On the deck of a mini quadcopter stands a housing for infrared obstacle sensing. Design its side wall. Datum: the turret's vertical axis and the deck seat, mm.
- The seat takes a foot of 20.2 x 21.4 with 9.4 corner radii.
- A lid covers the top at height 10.5. Its outline is 20.8 x 22, with 6.3 radii in front and 3.5 corner cuts behind. The lid is screwed to the deck and clamps this part.
- Four 3 mm LEDs look out ahead, astern and to both sides at height 7.9, their domes ending 9.0 from the axis. Their light must leave as separate beams and not spill sideways.
- A circuit board of 17.6 x 18.8 with 6.3 corner radii sits inside, its underside at height 5.1.
- With the arms folded, propeller blades lie about 14 from the axis on either side.
- Quantity: 200,000 a year.

Since the lid clamps this part to the deck, it needs no fastener of its own. It becomes an open ring with 1.2 mm walls, moulded in ABS.

The wall changes from the rounded foot to the squarer outline of the lid. It widens upward, so the outer mould half leaves downward and the core upward.

Each LED looks through a tubular port, 5.1 mm outside with a 3.1 mm bore. The tube runs about 4 mm beyond the inner face of the wall and cuts off light that leaves at a wide angle. A 0.3 mm bevel opens its mouth. Four slides form the ports, one for each direction.

The front and rear ports reach 13.9 mm from the axis. Those at the sides stop at 13.1 mm, because the folded blades come within about 14 mm there.

The part in CadQuery (millimetres):

```python
"""Turret. Its axis is the z axis, the deck seat lies at z = 27.9, and ahead is -y."""

from math import cos, radians, sin, tan
import cadquery as cq

CASE_WALL = 1.2
DRAFT, RIB_DRAFT = 1, 0.6
TURRET_Z = 27.9
TURRET_TOP = 38.4
TURRET_FOOT = (20.2, 21.4, 9.4)
TURRET_HEAD = (20.8, 22, 6.3)
HEAD_CUT = 3.5
PORT_Z, PORT_D, PORT_BORE, PORT_SIDE, PORT_END = 35.8, 5.1, 3.1, 13.1, 13.9
MOUTH_BEVEL = 0.3  # the ports narrow behind their mouths


def polar(r, angle):
    return r * cos(radians(angle)), r * sin(radians(angle))


def rounded(size, inset=0.0):
    return cq.Sketch().rect(size[0] - 2 * inset, size[1] - 2 * inset).vertices().fillet(size[2] - inset).reset()


def faceted(size, cut):
    """A section of the turret's head: round corners in front, cut ones behind."""
    return (
        cq.Sketch()
        .rect(*size[:2])
        .vertices(">Y")
        .chamfer(cut)
        .reset()
        .vertices("<Y")
        .fillet(size[2])
        .reset()
    )


def turret_body(inset=0.0):
    head = rounded(TURRET_HEAD, inset) if inset else faceted(TURRET_HEAD, HEAD_CUT)
    return (
        cq.Workplane("XY", origin=(0, 0, TURRET_Z))
        .placeSketch(
            rounded(TURRET_FOOT, inset),
            head.moved(cq.Location(cq.Vector(0, 0, TURRET_TOP - TURRET_Z))),
        )
        .loft(ruled=True)
    )


def ports():
    """For each port: the direction in which it looks out from the turret's axis, and its reach."""
    return [(cq.Vector(*polar(1, angle), 0), PORT_END if angle % 180 else PORT_SIDE) for angle in range(0, 360, 90)]


def drafted(radius, length, draft, start, direction):
    """A round peg that narrows from its start on."""
    return cq.Solid.makeCone(radius, radius - length * tan(radians(draft)), length, start, direction)


root = TURRET_FOOT[0] / 2 - 1
axis_point = cq.Vector(0, 0, PORT_Z)

turret = turret_body()
for out, reach in ports():
    turret = turret.union(drafted(PORT_D / 2, reach - root, RIB_DRAFT, axis_point + out * root, out))

turret = turret.cut(turret_body(CASE_WALL))
for out, reach in ports():
    mouth = axis_point + out * reach
    turret = turret.cut(drafted(PORT_BORE / 2, reach - root + CASE_WALL / 2, DRAFT, mouth, out * -1))
    turret = turret.cut(drafted(PORT_BORE / 2 + MOUTH_BEVEL, 2.5 * MOUTH_BEVEL, 30, mouth, out * -1))

result = turret
```
